- Datum: centre of a level pad inside a robot's neck; y rearward, z up.
- Job: hold the tilted head down on the neck tube, and carry three pillars for its lid.
- Pad: M4 threads at (±13, ±13).
- Neck: tube 114.3 outside, cut to the head's tilt.
- Head floor: 2.5 thick, lying on the tube. Its underside is 9.3 above the pad at the centre and rises 12° toward the rear. It has a 56 mm hole in the middle and a lead hole of 16 at y 44.
- Pillars: M4 studs 7 long, whose feet stand at z 20, at (±43, −17) and (0, −47).
- Load: 40 N against the head, 154 above the pad.
- Indoors, hidden; 150 a year.

One piece has to be level below and tilted above. Milling would need tilted setups, so I print it in PA12 powder.

A cup 52 across, with 3 mm walls and floor, takes four M4 screws from above, which draw it down to the pad. Round it lies a flange parallel to the head's floor, 4 thick and 114.3 across like the tube. It presses the floor straight onto the tube's rim. A cup that met the pad just as the floor meets the rim would leave the screws no gap to close, and one printed a little long would leave the head loose. So the cup's floor lies from z 0.5 to z 3.5, and the flange gives a little as the screws close that gap of 0.5. A 55.75 spigot centres the head's floor by its 56 hole, and the flange sits 0.35 above that floor for adhesive.

The push gives 40 × 154 = 6.2 N m. Over the tube's radius of 57 that is 108 N, shared by the four screws.

Three 10 mm bosses end level at z 20 in spite of the slope, and hold heat-set M4 inserts for the pillars. As the flange gives, it tips them inward: 0.5 over the 31 from cup to rim is about 1.6 for each 100 of a pillar's height. So a tapered pin through the lid's hole draws each pillar into line before its screw goes in. A 16 mm hole continues the lead hole.

The part in CadQuery (millimetres):

```python
"""Head foot. Is screwed down level to the pad in the neck, centres the head's floor and draws it down onto the neck, and carries the pillars.

Drawn at its height in the robot: the pad's centre is at (0, 0, 1140).
"""

import math
import cadquery as cq

SIDES = (-1, 1)


def four(x, y):
    return [(a * x, b * y) for b in SIDES for a in SIDES]


def sin(angle):
    return math.sin(math.radians(angle))


def cos(angle):
    return math.cos(math.radians(angle))


def tan(angle):
    return math.tan(math.radians(angle))


WALL = 3
CLEAR = {3: 3.4, 4: 4.5, 5: 5.5, 6: 6.6, 8: 9}
INSERT_D, INSERT_L = 5, 8  # heat-set M4 inserts; their holes are drawn as set
NECK_R = 57.15
HEAD_FRONT = -173
HEAD_TILT = 12
HEAD_WALL = 2.5
EYE_Z = 1166.5
VISOR_HALF_H = 41
CHIN_ROWS = ((0, 0), (4, 1.2), (8, 4.5), (11, 11), (13, 23))
HEAD_SCREWS = [(-43, -17), (43, -17), (0, -47)]
HEAD_GLUE = 0.35
HEAD_FIT = 0.25
TOWER_FOOT = 1160
HEAD_HOLE = 16
FOOT_D = 52
FOOT_HOLE = 56
PAD_Z = 1140
CUP_Z = PAD_Z + 0.5  # a gap for the screws to close, so that they press the head's floor onto the neck
NECK_SCREWS = four(13, 13)
NECK_CABLE_Y = 44


def head_level(y):
    """Height of the visor's middle, which rises toward the back."""
    return EYE_Z + (y - HEAD_FRONT) * tan(HEAD_TILT)


def head_plane(height):
    return cq.Plane((0, 0, head_level(0) + height), (1, 0, 0), (0, -sin(HEAD_TILT), cos(HEAD_TILT)))


def level(z):
    return cq.Workplane("XY", origin=(0, 0, z))


HEAD_UNDERSIDE = -VISOR_HALF_H - CHIN_ROWS[-1][0]


def head_floor(y):
    """The place on the head's underside at y."""
    return (0, y, head_level(y) + HEAD_UNDERSIDE)


floor = head_plane(HEAD_UNDERSIDE + HEAD_WALL + HEAD_GLUE)
part = (
    cq.Workplane(floor)
    .circle(NECK_R)
    .extrude(WALL + 1)
    .union(cq.Workplane(head_plane(HEAD_UNDERSIDE)).circle((FOOT_HOLE - HEAD_FIT) / 2).extrude(WALL + 1))
    .union(level(CUP_Z).circle(FOOT_D / 2).extrude(TOWER_FOOT - CUP_Z + 2))
)
for x, y in HEAD_SCREWS:
    length = head_floor(y)[2] + HEAD_WALL + 2 - TOWER_FOOT
    part = part.union(level(TOWER_FOOT).center(x, y).circle(10 / 2).extrude(length))

result = (
    part
    .cut(level(TOWER_FOOT).pushPoints(HEAD_SCREWS).circle(INSERT_D / 2).extrude(-(INSERT_L + 1)))
    .cut(level(CUP_Z + WALL).circle(FOOT_D / 2 - WALL).extrude(30))
    .cut(level(CUP_Z + WALL).pushPoints(NECK_SCREWS).circle(CLEAR[4] / 2).extrude(-WALL))
    .cut(cq.Workplane("XY", origin=head_floor(NECK_CABLE_Y)).circle(HEAD_HOLE / 2).extrude(10))
)
```
